Each joint drive of a walking exoskeleton needs a shaft that takes up to 6.7 N m, and up to 2,700 rpm, from the motor to a strain wave generator, carries a 3.2 N m brake and turns an encoder magnet, whose field must not be short-circuited. Measured from the shaft's gear end, in mm, it carries: the wave generator (bore 14, 5 mm keyway) from -0.2 to 20; a loose ring (bore 17) to 23.2; a 17 × 30 × 7 bearing to 30.2; the rotor hub (bore 16, 5 mm keyway) from 34.5 to 55; a 12 × 24 × 6 bearing from 60.5 to 66.5; the brake hub (bore 10, 3 mm keyway) from 71 to 83; and a 6 × 3 disc magnet from 92 to 95. The wave generator thrusts with up to 209 N either way, which the larger bearing takes; six shafts are needed a year.

The magnet settles the material: 303 stainless is practically non-magnetic and turns well.

A 20.6 mm collar sits between the larger bearing and the rotor hub. Diameters only step down from it towards both ends, so every part slides on to its seat and the shaft is turned from two sides. An M5 thread in the gear end clamps wave generator, ring and bearing against the collar, so the thrust reaches the bearing both ways. The 17 mm seat starts 0.5 mm behind the wave generator's face, so the clamping force goes through the ring and not into a shoulder.

The rotor seat is 16.04 mm for a press fit. The three keyways lie in line.

The weakest place is the 14 mm seat, between keyway and thread. Counted only as an 8 mm tube with a 5 mm bore, it sees 79 MPa of shear at 6.7 N m. The magnet is glued into a pocket 2 mm deep and stands 1 mm proud.

The model, in CadQuery:

```python
"""Motor shaft: Z along its axis, with the gear end at z = 62 and the magnet's end at z = 156."""

import math
import cadquery as cq

EDGE = 0.5
FLANGE_Z = 62
WAVE_TOP = 82
FRONT_BEARING_Z = 85.2
REAR_BEARING_Z = 122.5
BRAKE_Z = 130
FRONT_BEARING_TOP, SHAFT_COLLAR_R = FRONT_BEARING_Z + 7, 10.3
ROTOR_Z = 98
ROTOR_B = 19
HUB_Z = 96.5
SHAFT_END, MAGNET_Z = 156, 154
TAP_DEEP = 14
KEYWAYS = [(72, 7, 5, 14, 3), (107, 8, 5, 14, 3), (139, 5, 3, 10, 1.8)]  # DIN 6885: middle, shaft radius, width, length, depth
MOTOR_SHAFT = [(0, FLANGE_Z), (6.995, FLANGE_Z, EDGE), (6.995, WAVE_TOP + EDGE), (8.503, WAVE_TOP + EDGE, EDGE), (8.503, FRONT_BEARING_TOP),
               (SHAFT_COLLAR_R, FRONT_BEARING_TOP), (SHAFT_COLLAR_R, HUB_Z), (8.02, HUB_Z),
               (8.02, ROTOR_Z + ROTOR_B, 0.3), (7.2, ROTOR_Z + ROTOR_B), (7.2, REAR_BEARING_Z), (6.003, REAR_BEARING_Z), (6.003, BRAKE_Z, EDGE), (4.99, BRAKE_Z),
               (4.99, SHAFT_END, EDGE), (3.05, SHAFT_END), (3.05, MAGNET_Z), (0, MAGNET_Z)]


def chamfered(points):
    """A turned section with its chamfers worked in."""
    out = []
    for k, (r, z, *size) in enumerate(points):
        for other in (points[k - 1], points[(k + 1) % len(points)]) if size else ():
            share = size[0] / math.hypot(other[0] - r, other[1] - z)
            out.append((r + (other[0] - r) * share, z + (other[1] - z) * share))
        out += [] if size else [(r, z)]
    return out


shaft = cq.Workplane("XZ").polyline(chamfered(MOTOR_SHAFT)).close().revolve(360, (0, 0, 0), (0, 1, 0))
shaft = shaft.cut(cq.Workplane("XY", origin=(0, 0, FLANGE_Z)).circle(5 / 2).extrude(TAP_DEEP))

for z, r, wide, long, deep in KEYWAYS:
    floor = cq.Plane(origin=(0, r - deep, z), xDir=(0, 0, 1), normal=(0, 1, 0))
    shaft = shaft.cut(cq.Workplane(floor).slot2D(long, wide).extrude(deep + 1))

result = shaft
```
